We need 400 of these a year, two per cart. Each holds the wound stator of a wheel motor on a fixed axle. Distances are from the axle's shoulder, outward.

- Axle: seat 20.04 mm in diameter, 12.4 mm long. A key 5 mm wide and 10 mm long, with round ends, stands 2 mm out of it, its middle at 6 mm.
- Stator: bore 58 mm, reaching from −13.5 to 11.5 mm, slid on from the shoulder's side. A tongue in its bore, 2.9 wide and 1.2 high, must line up with the key. The windings overhang outside 68 mm diameter.
- Bearing: 32 mm in diameter, its outer ring turning, its face at 13 mm. Outside 40 mm diameter there is room to 19 mm.
- Sensor board: two spacers with M2.5 studs, 6 mm long, on a 26 mm radius at 120 and 240 degrees from the key, on the shoulder's side.

Peak torque is 16 N m.

Seat, bore and stop must run true to one another, so I turn the carrier from 6061 bar. Its outside is 58.09 mm, a press fit in the stator, and ends in a 62 mm lip at 11.5 mm, on which the stator stops. The lip stays well inside the windings.

The 20 mm bore is a press fit on the axle, with a broached keyway. If the key took all 16 N m, its 10 mm² flank would press with about 150 MPa, which 6061-T6 bears; the press fit takes a share. A groove of 3 × 1.5 mm in line with the keyway takes the stator's tongue.

A recess 40 mm wide and 1 mm deep keeps the outer face off the turning bearing ring. Three curved windows, 8 mm wide, leave spokes just under 10 mm wide. The M2.5 threads are at the ends of two spokes, where the ring has metal behind it.

The model, in CadQuery:

```python
"""Stator carrier. A three-spoked wheel, keyed to the axle, with a lip for the stator to stop on and a groove that clocks it.

z runs outward from the middle of the stator; the axle's shoulder is at z = 1.
"""

from math import cos, radians, sin
import cadquery as cq

PITCH = {2.5: 0.45, 3: 0.5, 4: 0.7, 5: 0.8, 6: 1, 22: 1}
LEAD_IN = 0.5  # chamfer on seats, bores and shaft ends
STATOR_BORE = 58
STATOR_GRIP = 0.09
STACK = 25
GROOVE = (3, 1.5)
BOSS_D = 40
OUTER_Z = 14
CARRIER_BORE = 20
CARRIER_Z = 1
CARRIER_LIP = 62
CARRIER_WINDOW = (21, 8, 70)  # radius, width, angle
KEY = (5, 10)
KEY_TOP = 12.3
SPACER_R = 26
SPACER_THREAD = 7


def polar(radius, angle):
    return radius * cos(radians(angle)), radius * sin(radians(angle))


SPACER_HOLES = [polar(SPACER_R, angle) for angle in (120, 240)]


def turned(points):
    """A turned piece from the points (radius, z) of its half section."""
    return cq.Workplane("XZ").polyline(points).close().revolve(360, (0, 0, 0), (0, 1, 0))


def tapped_hole(d, depth, spare=3):
    """A blind tapped hole, running up from z = 0: the thread, and the drill's hole, some pitches deeper, with its point."""
    core, run_out = d - PITCH[d], depth + spare * PITCH[d]
    return turned([
        (0, 0), (d / 2, 0), (d / 2, depth), (core / 2, depth), (core / 2, run_out), (0, run_out + 0.3 * core),
    ])


BORE_R = CARRIER_BORE / 2
SEAT_R = (STATOR_BORE + STATOR_GRIP) / 2
CARRIER_PROFILE = [
    (BORE_R, CARRIER_Z + LEAD_IN), (BORE_R + LEAD_IN, CARRIER_Z),
    (SEAT_R - LEAD_IN, CARRIER_Z), (SEAT_R, CARRIER_Z + LEAD_IN), (SEAT_R, STACK / 2),
    (CARRIER_LIP / 2, STACK / 2), (CARRIER_LIP / 2, OUTER_Z), (BOSS_D / 2, OUTER_Z), (BOSS_D / 2, OUTER_Z - 1),
    (BORE_R + LEAD_IN, OUTER_Z - 1), (BORE_R, OUTER_Z - 1 - LEAD_IN),  # lip, and a recess that clears the bearing
]


def carrier_window():
    radius, width, angle = CARRIER_WINDOW
    inner, outer = radius - width / 2, radius + width / 2
    start, end = 180 - angle / 2, 180 + angle / 2
    start_cap = cq.Vector(*polar(radius, start)) + cq.Vector(*polar(width / 2, start - 90))
    end_cap = cq.Vector(*polar(radius, end)) + cq.Vector(*polar(width / 2, end + 90))
    return (
        cq.Workplane("XY")
        .moveTo(*polar(inner, start))
        .threePointArc(polar(inner, 180), polar(inner, end))
        .threePointArc((end_cap.x, end_cap.y), polar(outer, end))
        .threePointArc(polar(outer, 180), polar(outer, start))
        .threePointArc((start_cap.x, start_cap.y), polar(inner, start))
        .close()
        .extrude(OUTER_Z)
    )


window = carrier_window()
key = cq.Workplane("XY").box(KEY_TOP, KEY[0], OUTER_Z, centered=(False, True, False))
groove = (
    cq.Workplane("XY")
    .box(CARRIER_LIP, GROOVE[0], OUTER_Z, centered=(False, True, False))
    .translate((STATOR_BORE / 2 - GROOVE[1], 0, 0))
)

carrier = turned(CARRIER_PROFILE).cut(key).cut(groove)
for angle in (0, 120, 240):
    carrier = carrier.cut(window.rotate((0, 0, 0), (0, 0, 1), angle))

hole = tapped_hole(2.5, SPACER_THREAD)
for x, y in SPACER_HOLES:
    carrier = carrier.cut(hole.translate((x, y, CARRIER_Z)))

result = carrier
```
